We need the wheel that guides the hoist trolley along its rail. The rail is a flat-topped bar, 40 wide and 40 high, in structural steel. The two wheels on this rail keep the trolley on line; those on the opposite rail float sideways.

The rail's top is 80 below the axle's centre. The axle's seat is 36.04 in diameter. It runs from a collar, 42 across with a 1 mm chamfer on its edge, 40 to one side of the rail's middle, to 44 on the other side, and has a 10 × 8 key, 56 long. Side plates stand 50 either side of the rail's middle. Worst load is 17 kN, at 20 m/min, many times an hour in gritty dust. Our lathe swings 300. Build 24 a year.

The axle's height fixes the tread at 160. With the bar centred, 39 mm of it carries between the grooves in the tread's corners, at 17,000/(160 × 39) = 2.7 N/mm² of projected area.

Grit and constant rolling call for a hard surface on a tough body, so it is turned from 42CrMo4, with tread and flanges induction-hardened. The bore is ground after that, since hardening moves it.

Two flanges, 190 across, stand 15 above the tread. They are 45 apart, which gives the 40 bar 2.5 each side: enough for rail errors, and little enough to keep the trolley straight. At 80 wide the wheel is centred on the rail when its face meets the collar, and each flange is 17.5 thick.

The bore's chamfers are held to 1, to give the wheel a proper seat on that collar. At 2 they would open the bore to 40 across, just where the collar's flat face ends, and the two would touch only on a line. At 1 they leave a ring 1 wide to bear on and still lead the axle in.

Sharp corners between tread and flanges could crack in the quench or under side thrust. Each therefore has a round groove of radius 1.5, turned into the tread close against the flange before hardening; a plain fillet would ride up on the bar's edge. With the bar hard against one flange, 37 mm of it still carries, at 17,000/(160 × 37) = 2.9 N/mm².

The 36 bore is 0.04 under its seat for a press fit, with a broached keyway as well.

The model, in OpenSCAD:

```openscad
// Trolley wheel. z runs along the axle from the rail's middle; the face at z = -40 meets the collar.

$fn = 180;
eps = 0.01;

tread = 160;
flange = 190;
width = 80;
between_flanges = 45;
seat = 36;
key = [10, 8, 5];  // DIN 6885: width, height, depth in the shaft

edge = 2;
bore_edge = 1;  // chamfers of 1, so the collar has a flat to bear on

half = width / 2;
gap = between_flanges / 2;
r = tread / 2;
relief = 1.5;          // radius of the groove in each corner of the tread
rim = flange / 2 + 1;  // the cut starts outside the flanges

keyway_top = seat / 2 + key[1] - key[2] + 0.3;


module blank() {
    polygon([
        [seat / 2, -half + bore_edge],
        [seat / 2 + bore_edge, -half],
        [flange / 2 - edge, -half],
        [flange / 2, -half + edge],
        [flange / 2, half - edge],
        [flange / 2 - edge, half],
        [seat / 2 + bore_edge, half],
        [seat / 2, half - bore_edge]
    ]);
}

module tread_cut() {
    translate([r, -gap])
        square([rim - r, between_flanges]);
    for (side = [-1, 1])
        translate([r, side * (gap - relief)])
            circle(r = relief, $fn = 48);
}

module keyway() {
    translate([0, -key[0] / 2, -half - eps])
        cube([keyway_top, key[0], width + 2 * eps]);
}

difference() {
    rotate_extrude()
        difference() {
            blank();
            tread_cut();
        }
    keyway();
}
```
